A robot's gripper is opened and shut by a nut that travels on a motor-driven screw and moves two pairs of push links.

The datum is the screw's axis and the plane across it through the links' pins:

- Screw: M8 x 1.25, stainless steel.
- Two 6 mm steel pins, 24 long, stand across the screw at 11 to each side and stay fixed in the nut.
- Push links run on both ends of each pin; their inner faces are 15.8 apart.
- The nut's front, 10 ahead of the pins, meets a washer as the stop for full opening.
- Swinging jaw links leave 21 free to each side.
- The pull on the nut is 900 N in steady use and 2,200 N for seconds as the jaws close, at 2.8 mm/s.
- Splashes and grit, little care.
- 50 are wanted each year.

Stainless on stainless would seize under this load, so the nut is phosphor bronze, milled from bar.

The thread runs the full 17 mm from back to front, 13.6 turns. Its flanks offer about 208 mm², so the 2,200 N peak gives 11 MPa, low enough for slow running with little grease.

The pins are pressed into reamed 5.98 holes. At 11 mm from the axis they leave 4 mm of bronze beside the thread and 2.5 outside, which sets the width at 33 and keeps 4.5 mm from the jaw links. The body is 15.6 thick, so the push links, 15.8 apart, run beside it with 0.1 mm at each face and are guided by it. The links on both sides of the nut also keep it from turning with the screw. The front is flat where it meets the washer, and its corners slope back.

The model, in build123d:

```python
"""Jaw nut."""

import math
from build123d import *

DOWEL_FIT = 0.02  # a dowel's hole is reamed this much under size where it is pressed, and over size where it slides
NUT_PINS = 11
NUT_BACK = 7
NUT_FRONT = 10
NUT_HALF = 7.8
Y = Vector(0, 1, 0)
CUT = Mode.SUBTRACT


class Outline(BaseSketchObject):
    """A closed outline through corners (x, y), or (x, y, radius) where the corner is rounded."""

    def __init__(self, corners, mode=Mode.ADD):
        spots, runs = [Vector(c[0], c[1]) for c in corners], []
        for k, corner in enumerate(corners):
            p = spots[k]
            a, b = (spots[k - 1] - p).normalized(), (spots[(k + 1) % len(spots)] - p).normalized()
            half, r = math.radians(a.get_angle(b)) / 2, corner[2] if len(corner) > 2 else 0
            runs.append([p + a * (r / math.tan(half)), p + (a + b).normalized() * (r / math.sin(half) - r), p + b * (r / math.tan(half))] if r else [p])
        edges = []
        for run, after in zip(runs, runs[1:] + runs[:1]):
            edges += [Edge.make_three_point_arc(*run)] if len(run) == 3 else []
            edges += [Edge.make_line(run[-1], after[0])] if (run[-1] - after[0]).length > 1e-6 else []
        face = Face(Wire(edges))
        super().__init__(face if face.normal_at().Z > 0 else -face, 0, None, mode)


def both_sides(half):
    """The corners of an outline that is symmetric about x = 0, from those with x > 0."""
    return [*half, *((-c[0], *c[1:]) for c in reversed(half))]


def polar(r, degrees):
    return r * math.cos(math.radians(degrees)), r * math.sin(math.radians(degrees))


def ring(r, count, start=0):
    return [polar(r, start + 360 * k / count) for k in range(count)]


def top(z):
    return Plane.XY.offset(z)


def face(origin, normal):
    return Plane(origin, z_dir=normal)


def drill(plane, spots, d, depth, sink=0.0):
    """Holes into the face that the plane lies on, countersunk to the diameter sink."""
    with Locations(plane), Locations(*spots):
        Cylinder(d / 2, depth, align=(Align.CENTER, Align.CENTER, Align.MAX), mode=CUT)
        if sink:
            Cone(d / 2, sink / 2, (sink - d) / 2, align=(Align.CENTER, Align.CENTER, Align.MAX), mode=CUT)


def threaded(plane, spots, m, depth, pitch=None):
    """Tapped holes, drawn at the thread's outside diameter; coarse, unless a pitch is given."""
    drill(plane, spots, m, depth)


DOWEL_HOLE = 6 - DOWEL_FIT

with BuildPart() as nut:
    with BuildSketch():
        Outline(both_sides([(NUT_PINS + 5.5, -NUT_BACK, 4), (NUT_PINS + 5.5, 4, 4), (7, NUT_FRONT, 2)]))
    extrude(amount=NUT_HALF, both=True)
    threaded(face((0, NUT_FRONT, 0), Y), [(0, 0)], 8, NUT_FRONT + NUT_BACK)
    drill(top(NUT_HALF), ring(NUT_PINS, 2), DOWEL_HOLE, 2 * NUT_HALF)

result = nut.part
```
